- This part carries the lower bearing of a dinosaur figure's swinging tail, and the gear motor that swings it.
- Datum: the tail's upright axis, at the top of the boom that the part is fixed on. x runs aft, y to the right.
- The boom is a steel tube 60 mm wide on the middle line. It comes from the front and ends at x = -100.
- Bearing, hung below: 25 mm shaft, two M14 bolts 99 mm apart along x, body 130 x 68 mm. It pushes with 3.6 kN along x, 16 mm below the datum, and with 390 N up or down.
- Motor, hung below: shaft upward at (-268, -88), case from x = -353 to -218 and 100 mm wide. Four M8 screws sit 65 mm ahead of the shaft and 35 mm behind it, 35 mm to each side. Peak torque is 60 N m.
- The tail turns 17 mm above the datum.
- 12 a year, outdoors under a foam hide.

One flat plate can hold bearing and motor, so the distance between them is cut by the laser and not set by a welder. It lies on the boom for 252 mm and reaches 100 mm past its end to the tail's axis.

The worst section is at the boom's end, 80 mm wide. The bearing's push acts 20 mm from the middle of the plate, and the vertical load 100 mm out: 3,600 × 20 + 390 × 100 = 111 N m. At 8 mm thick that is 130 MPa, and about the same through the front bolt's hole; at 6 mm it would be about 224, close to the yield of S235. 8 mm also stays 9 mm clear of the turning tail.

The plate is 80 mm wide along the boom and widens to the left only where the motor hangs. A 35 mm hole clears the shaft. The bolt holes are 15 mm for M14, which leaves play to set the shaft plumb. It is painted after welding.

The part in CadQuery (millimetres):

```python
"""Lower tail plate."""

import cadquery as cq

TAIL_AXIS = (900, 0)  # upright
CLEAR = {8: 9, 14: 15}

# the large motor
SHAFT = 18
SCREW = 8
ROWS = (-65, 35)
SPREAD = 35


def motor_holes():
    return [(x, y) for x in ROWS for y in (-SPREAD, SPREAD)]


def motor_cutouts(depth):
    """The holes that a motor asks of its plate."""
    return (
        cq.Workplane("XY")
        .circle(0.85 * SHAFT + 1)
        .pushPoints(motor_holes())
        .circle(CLEAR[SCREW] / 2)
        .extrude(depth)
    )


BEARING_BORE = 25
UNIT_BOLTS = 99
BRACKET = 8  # thickness of the heavy plates
SHAFT_D = BEARING_BORE
TAIL_MOTOR = (632, -88)
LOWER_TAIL_PLATE = [(70, -40), (70, 40), (-352, 40), (-352, -140), (-218, -140), (-190, -40)]
UNIT_BOLT = 14  # the size that UCFL205 is drilled for; the shaft is set plumb before the nuts are tightened
motor_at = (TAIL_MOTOR[0] - TAIL_AXIS[0], TAIL_MOTOR[1] - TAIL_AXIS[1], 0)

plate = (
    cq.Workplane("XY")
    .polyline(LOWER_TAIL_PLATE)
    .close()
    .extrude(BRACKET)
    .edges("|Z")
    .fillet(10)
)

bearing_holes = (
    cq.Workplane("XY")
    .circle(SHAFT_D / 2 + 5)
    .pushPoints([(-UNIT_BOLTS / 2, 0), (UNIT_BOLTS / 2, 0)])
    .circle(CLEAR[UNIT_BOLT] / 2)
    .extrude(BRACKET)
)

result = plate.cut(bearing_holes).cut(motor_cutouts(BRACKET).translate(motor_at))
```
